- Datum: its pin's axis; z 0 is the underside of its input teeth.
- This compound gear of a mini servo turns directly above the motor, at about 780 rpm.
- A fixed tower, Ø4.6, fills the middle up to z 2.75. A Ø1.2 pin stands on it, held again above z 9.95.
- Input pinion: 8 teeth, module 0.35, 25°, shift +0.4, 7.25 mm away, z 0–1.8; ratio 4.25 : 1; 17 N.
- Driven wheel: 32 teeth, module 0.35, 25°, 7.25 mm away on the same side, z 6.3–9.8; ratio 3.2 : 1; 51 N. Its lower rim is bevelled by 0.3 mm.
- Between them another pinion, Ø7.4, turns on the same axis as both, z 2.1–6.3.
- Greased, in humid air; loads reverse.
- Needed: 20,000 a year.

The tower sits where a hub would be, so the gear becomes a hat. Its 34-tooth wheel is the brim, the crown covers the tower, and the 10-tooth pinion stands on a stem above.

The crown is squeezed from both sides. The tower has a radius of 2.3 mm, and the neighbouring pinion comes within 3.55 mm of the axis. An outside diameter of 6.6 mm with a 0.8 mm wall clears both by at least 0.2 mm.

With 51 N on small teeth I estimate up to 94 MPa at the pinion's roots, to be tested. That needs glass-filled nylon. The stem is 4.6 mm across, wider than the pinion, and ends in a cone that backs its teeth. A 7.05 mm long bore keeps the gear upright. One mould plate forms wheel, pinion and bore; the other forms the hollow.

CAD program (CadQuery, mm):

```python
"""Second gear. A hat over the tower, with the wheel as its brim and the pinion on a stem; z = 0 is the wheel's underside."""

from math import acos, cos, pi, radians, sin, tan
import cadquery as cq


class Mesh:
    def __init__(self, module, pinion, wheel, centres, face, shift, thicker, backlash):
        self.module, self.pinion, self.wheel, self.centres = module, pinion, wheel, centres
        self.face, self.shift, self.thicker, self.backlash = face, shift, thicker, backlash


DRAFT = 0.6
DECK_Z = 13.9
INSIDE_R = 0.3
LEAD_IN, SMALL_LEAD_IN, TOOTH_BREAK = 0.3, 0.15, 0.1
SLIP = 0.02
END_PLAY = 0.05
SLOPE = tan(radians(DRAFT))
PIN_CENTRES, OUTPUT_CENTRES = 7.25, 9
MESH_1 = Mesh(0.3, 7, 42, PIN_CENTRES, 0.9, 0.35, 0.15, 0.04)  # 4.3 N at stall
MESH_2 = Mesh(0.35, 8, 34, PIN_CENTRES, 1.8, 0.4, 0.15, 0.04)  # 17 N
MESH_3 = Mesh(0.35, 10, 32, PIN_CENTRES, 3.5, 0.15, -0.05, 0.03)  # 51 N
MESH_4 = Mesh(0.6, 10, 20, OUTPUT_CENTRES, 3.9, 0.2, -0.05, 0.03)  # 90 N
PRESSURE_ANGLE = 25
ADDENDUM = 0.95
DEDENDUM = 1.15
GEAR_GAP, THRUST_PLAY = 0.3, 0.1  # between wheels that overlap, and over the second and the output gear
HUB_D, HUB_H = 3, 0.1  # thrust faces of the compound gears
GATE_ROOM, DIMPLE_D, GATES, GATE_CIRCLE_R = 0.2, 1.2, 3, 4  # gate scars lie this far behind a gear's face
END_PIN_D = 1.2
PIN_PLAY = 0.02
TOWER_Z = 18
HAT_D, HAT_WALL, STEM_D, STEM_HUB_D = 6.6, 0.8, 4.6, 2.6  # the second gear's crown, the stem under its pinion and the hub on it
GUSSET_L, GUSSET_H = 0.8, 0.3  # the stem ends in a cone that backs the pinion's teeth, and the third wheel is bevelled to match
WHEEL_1_Z = DECK_Z + END_PLAY + HUB_H
WHEEL_2_Z = WHEEL_1_Z + MESH_1.face + GEAR_GAP
PINION_4_Z = WHEEL_2_Z + MESH_2.face + GEAR_GAP
WHEEL_3_Z = PINION_4_Z + MESH_4.face + GEAR_GAP
SEAT_Z = WHEEL_3_Z + MESH_3.face + GEAR_GAP / 2  # underside of the top cover's bearing housing and end boss


def half_section(*points):
    """Radius and height of a round feature about the upright axis."""
    return cq.Workplane("XZ").polyline(points).close()


def edge_break(d, z, size):
    """Half section that chamfers a round end: a top end if size is positive, else a bottom end."""
    return half_section((d / 2 - abs(size), z), (d / 2 + abs(size), z), (d / 2 + abs(size), z - 2 * size))


def polar(radius, angle):
    return radius * cos(angle), radius * sin(angle)


def teeth(z, mesh, count, shift, thicker, first):
    """Involute teeth; the first points at the angle first. Each root is one round, tangent to both flanks, and clears the mating tips."""
    module, pressure, step = mesh.module, radians(PRESSURE_ANGLE), 2 * pi / count
    pitch = module * count / 2
    base, tip, root = pitch * cos(pressure), pitch + module * (ADDENDUM + shift), pitch - module * (DEDENDUM - shift)
    involute = lambda angle: tan(angle) - angle
    slant = lambda r: acos(min(1, base / r))
    half = lambda r: (pi / 2 + 2 * shift * tan(pressure) + thicker - mesh.backlash / module / 2) / count + involute(pressure) - involute(slant(r))

    def bottom(r):
        """The radius that the round reaches if it leaves the flanks at r."""
        gap = step / 2 - half(r)
        return r * (cos(gap) - sin(gap) * tan(pi / 4 - (gap + slant(r)) / 2))

    foot = min((root + module * k / 100 for k in range(100)), key=lambda r: abs(bottom(r) - root))
    flank = [foot + (tip - foot) * (k / 5) ** 1.5 for k in range(6)]
    sketch = cq.Workplane("XY", origin=(0, 0, z))
    for k in range(count):
        at = radians(first) + k * step
        sketch = (
            sketch.spline([polar(r, at - half(r)) for r in flank])
            .lineTo(*polar(tip, at + half(tip)))
            .spline([polar(r, at + half(r)) for r in reversed(flank)])
            .threePointArc(polar(root, at + step / 2), polar(foot, at + step - half(foot)))
        )
    return sketch.close()


def wheel_shift(mesh):
    return mesh.centres / mesh.module - (mesh.pinion + mesh.wheel) / 2 - mesh.shift


def pinion(z, mesh, toward):
    """A mesh's pinion, with a tooth toward its wheel."""
    return teeth(z, mesh, mesh.pinion, mesh.shift, mesh.thicker, toward)


def wheel(z, mesh, toward):
    """A mesh's wheel, with a gap toward its pinion."""
    return teeth(z, mesh, mesh.wheel, wheel_shift(mesh), -mesh.thicker, toward + 180 / mesh.wheel)


def pinion_tip_d(mesh):
    return mesh.module * (mesh.pinion + 2 * (ADDENDUM + mesh.shift))


def running_bore(pin_d, bottom, top):
    """Half section of a compound gear's bore, with a lead-in at both ends."""
    r, c = (pin_d + PIN_PLAY) / 2, TOOTH_BREAK
    return half_section((0, bottom), (r + c, bottom), (r, bottom + c), (r, top - c), (r + c, top), (0, top))


def gate_dimples(z):
    """Three dimples in a wheel's face, which hide the scars of its pin gates."""
    return (
        cq.Workplane("XY", origin=(0, 0, z))
        .polarArray(GATE_CIRCLE_R, 0, 360, GATES)
        .circle(DIMPLE_D / 2)
        .extrude(GATE_ROOM, both=True)
    )


def hub(d, z):
    """A thrust face's hub, which hangs from z."""
    return cq.Workplane("XY", origin=(0, 0, z - HUB_H)).circle(d / 2).extrude(HUB_H)


bottom, top, brim = TOWER_Z + END_PLAY - WHEEL_2_Z, SEAT_Z - THRUST_PLAY - WHEEL_2_Z, MESH_2.face
ceiling, stem = bottom + HUB_H, WHEEL_3_Z - GEAR_GAP - WHEEL_2_Z
crown, hollow_r = ceiling + HAT_WALL, HAT_D / 2 - HAT_WALL
stem_foot = STEM_D / 2 + (stem - crown) * SLOPE

hat = half_section(
    (0, brim), (HAT_D / 2 + (crown - brim) * SLOPE, brim), (HAT_D / 2, crown - LEAD_IN), (HAT_D / 2 - LEAD_IN, crown),
    (stem_foot + LEAD_IN, crown), (stem_foot, crown + LEAD_IN), (STEM_D / 2, stem),
    (STEM_D / 2 - GUSSET_L, stem + GUSSET_H), (0, stem + GUSSET_H),
).revolve()
hollow = half_section(
    (0, 0), (hollow_r + LEAD_IN, 0), (hollow_r + ceiling * SLOPE, LEAD_IN), (hollow_r, ceiling), (0, ceiling)
).revolve()

gear = (
    wheel(0, MESH_2, 90).extrude(brim)
    .union(hat)
    .edges("%CIRCLE")
    .filter(lambda e: abs(e.Center().z - brim) < SLIP and e.Length() > HAT_D)
    .fillet(INSIDE_R / 2)
    .union(pinion(stem, MESH_3, 90).extrude(top - HUB_H - stem))
    .cut(edge_break(pinion_tip_d(MESH_3), top - HUB_H, SMALL_LEAD_IN).revolve())
    .union(hub(STEM_HUB_D, top))
    .cut(hollow)
    .edges("%CIRCLE")
    .filter(lambda e: abs(e.Center().z - ceiling) < SLIP)
    .fillet(INSIDE_R)
    .union(hub(HUB_D, ceiling))
    .cut(running_bore(END_PIN_D, bottom, top).revolve())
    .cut(gate_dimples(0))
)

result = gear
```
